In a power clamp's toggle this pin takes the link's thrust and hands it to two rollers. Distances run from the middle of the link, along the pin.

The link is 9 mm thick, bored 15.95 mm, and fixed on the pin. A fork's ears, from 4.65 to 7 mm each side and bored 16.03 mm, turn on it. From 7.07 to 21.07 mm each side runs a roller on 36 loose needles of 1.5 x 13.8 mm, directly on the pin. A cap 0.8 mm thick closes each end. It is bonded in by a stub 5.9 mm in diameter and 4.5 mm long, and the housing's wall stands at 22.1 mm.

Load: 13.6 kN in every cycle, 54 kN at rest, half on each roller. The pin is fitted from one side through an ear. Life is 3 million cycles on one filling of grease; 4,000 a year.

Because needles roll straight on the pin, it is a bearing race, and 100Cr6 turned, hardened and ground is the natural choice.

Bending decides the strength. Half the load, 27 kN, acts 14.07 mm out, against the link's half at 2.25 mm: about 319 N m on a section modulus of 400 mm³, or 800 MPa at rest and 200 MPa in each cycle. Hardened bearing steel bears that; a soft pin would bend.

The diameter is 15.97 mm throughout. That presses 0.02 mm into the link, turns freely in the ears, and lets the pin enter from either side. At 42.3 mm long it ends 0.08 mm outside each roller, so the caps do not pinch them, and the caps still clear the wall by 0.15 mm.

Each end has a 6 mm socket, 5 mm deep, with room for the stub and its adhesive. The sockets lie where the bending has nearly gone.

The part in build123d (millimetres):

```python
"""Fork pin. The raceway of both rollers' needles.

The pin runs along z from one end at z = 0; the middle of the link is at z = 21.15.
"""

import math
from build123d import *

POINT = 140
PIN_BORE = 16
PIN_PLAY = 0.03
PIN_EDGE = 0.5
PIN_D = PIN_BORE - PIN_PLAY
FORK_PIN_L, PIN_SOCKET = 42.3, (6, 5, 0.3)


def outline(plane, corners):
    """A polygon on a plane; a third number rounds that corner."""
    with BuildSketch(plane) as shape:
        Polygon(*[c[:2] for c in corners], align=None)
        for u, v, *radius in corners:
            if radius:
                fillet(shape.vertices().sort_by_distance((u, v, 0))[0], radius[0])
    return shape.sketch


def turned(profile):
    """A body of revolution about z from its (radius, z) corners."""
    with BuildPart() as body:
        revolve(outline(Plane.XZ, profile), Axis.Z)
    return body.part


def point_height(d):
    return d / 2 / math.tan(math.radians(POINT / 2))


def sink(room, normal, *places):
    """Takes a hole's room out of the piece at each place on a face."""
    with Locations(*[Plane(origin=p, z_dir=normal) for p in places]):
        add(room, mode=Mode.SUBTRACT)


def pin(d, length, edge):
    r = d / 2
    return turned([(0, 0), (r - edge, 0), (r, edge), (r, length - edge), (r - edge, length), (0, length)])


d, deep, mouth = PIN_SOCKET
socket = turned([(0, 0), (d / 2 + mouth, 0), (d / 2, -mouth), (d / 2, -deep), (0, -deep - point_height(d))])
with BuildPart() as body:
    add(pin(PIN_D, FORK_PIN_L, PIN_EDGE))
    sink(socket, (0, 0, 1), (0, 0, FORK_PIN_L))
    sink(socket, (0, 0, -1), (0, 0, 0))

result = body.part
```
